We need 800,000 pinions a year for the rotor drives of a toy quadcopter, each pressed on a motor shaft with a 1.0 mm knurl that stands 3.5 mm out of the motor's face, past a collar 2.5 mm across and 0.5 mm high. It drives a 32-tooth acetal gear (module 0.3, 20 degrees, profile shift -0.5, tip diameter 9.96 mm, teeth thinned by 0.06 mm for backlash) at a centre distance of 6.0 mm and a ratio of 4 to 1; that gear lies 1.15 to 2.65 mm above the motor's face and rises by another 0.3 mm in flight. The room is 3.74 mm across up to 3.0 mm above the face and 2.25 mm across beyond that, the torque is 0.66 mN m running and 2.5 mN m stalled, and the speed reaches 37,600 rpm.

A ratio of 4 to 1 against 32 teeth means eight teeth, few enough to be undercut. A profile shift of +0.5 removes nearly all of that, and with the gear's -0.5 the centres stay at 6.0 mm. The contact ratio is about 1.3. At stall a tooth carries 2.5/1.2 = 2.1 N along the pitch circle.

The pinion is injection moulded in nylon, which runs well against a gear of another plastic. Its teeth are 2.05 mm long and start 0.7 mm above the motor, so 1.3 mm stays in mesh when the gear has risen.

The room above is too narrow for teeth, so a plain hub of 1.85 mm carries on to the shaft's end and lengthens the grip to 2.8 mm. It is slimmer than the teeth's roots, so the rising gear clears it. The bore is 0.96 mm, 0.04 mm tight on the knurl.

The model, in build123d:

```python
"""Pinion. Its toothed end lies on z = 0, which is 0.7 mm above the motor's face; z runs away from the motor."""

import math
from build123d import *

RIB_DRAFT = 0.8
MODULE = 0.3
PRESSURE_ANGLE = 20
PINION_TEETH, GEAR_TEETH, SHIFT = 8, 32, 0.5
PINION_TIP_D, GEAR_TIP_D = 3.24, 9.96  # contact ratio 1.3; 1.1 with all bearing play taken up and the centres moulded 0.05 wide
CENTRES = MODULE * (PINION_TEETH + GEAR_TEETH) / 2
MOTOR_SHAFT_D = 1.0
PINION_L = 2.8
PINION_FACE = 2.05
PINION_HUB_D = 1.85
PINION_PRESS = 0.04


def tan(degrees):
    return math.tan(math.radians(degrees))


def polar(radius, degrees, about=(0, 0)):
    return about[0] + radius * math.cos(math.radians(degrees)), about[1] + radius * math.sin(math.radians(degrees))


def boss(x, y, d, root_z, tip_z, draft=RIB_DRAFT):
    """A round boss, or the pin that cores a hole: d across at its tip."""
    high, plane = abs(tip_z - root_z), Plane((x, y, root_z), x_dir=(1, 0, 0), z_dir=(0, 0, tip_z - root_z))
    return Solid.make_cone(d / 2 + high * tan(draft), d / 2, high, plane) if draft else Solid.make_cylinder(d / 2, high, plane)


def bore(x, y, d, mouth_z, end_z, lead=0.2, draft=0.0):
    """A hole with a lead-in at its mouth: d across half way down."""
    way, taper = math.copysign(1, end_z - mouth_z), abs(end_z - mouth_z) / 2 * tan(draft)
    with BuildPart() as hole:
        with BuildSketch(Plane.XZ):
            Polygon((0, mouth_z - way * 0.05), (d / 2 + taper + lead + 0.05, mouth_z - way * 0.05), (d / 2 + taper, mouth_z + way * lead), (d / 2 - taper, end_z), (0, end_z), align=None)
        revolve(axis=Axis.Z)
    return hole.part.solid().moved(Location((x, y, 0)))


def teeth(count, shift, tip_d, mate_tip_d, backlash=0.0):
    """The face of an involute gear with a tooth on +x. Its roots clear its mate's tips by a quarter of the module."""
    pitch, alpha = MODULE * count / 2, math.radians(PRESSURE_ANGLE)
    base, root, tip = pitch * math.cos(alpha), CENTRES - mate_tip_d / 2 - MODULE / 4, tip_d / 2
    thick = MODULE * (math.pi / 2 + 2 * shift * math.tan(alpha)) - backlash

    def half_angle(r):
        roll = math.acos(base / max(r, base))
        return math.degrees(thick / 2 / pitch + math.tan(alpha) - alpha - math.tan(roll) + roll)

    radii, edges = [base + (tip - base) * f for f in (0, 0.15, 0.5, 1)], []
    for k in range(count):
        at = 360 * k / count
        up, down = ([polar(r, at + way * half_angle(r)) for r in radii] for way in (-1, 1))
        foot, heel, following = (polar(root, angle) for angle in (at - half_angle(base), at + half_angle(base), at + 360 / count - half_angle(base)))
        edges += [Edge.make_line(foot, up[0]), Edge.make_spline([Vector(p) for p in up]), Edge.make_line(up[-1], down[-1]),
                  Edge.make_spline([Vector(p) for p in down[::-1]]), Edge.make_line(down[0], heel), Edge.make_line(heel, following)]
    return Face(Wire(edges))


with BuildPart() as pinion:
    extrude(teeth(PINION_TEETH, SHIFT, PINION_TIP_D, GEAR_TIP_D), amount=PINION_FACE, dir=(0, 0, 1))
    add(boss(0, 0, PINION_HUB_D, PINION_FACE, PINION_L, 0))
    add(bore(0, 0, MOTOR_SHAFT_D - PINION_PRESS, 0, PINION_L + 1, 0.1), mode=Mode.SUBTRACT)

result = pinion.part
```
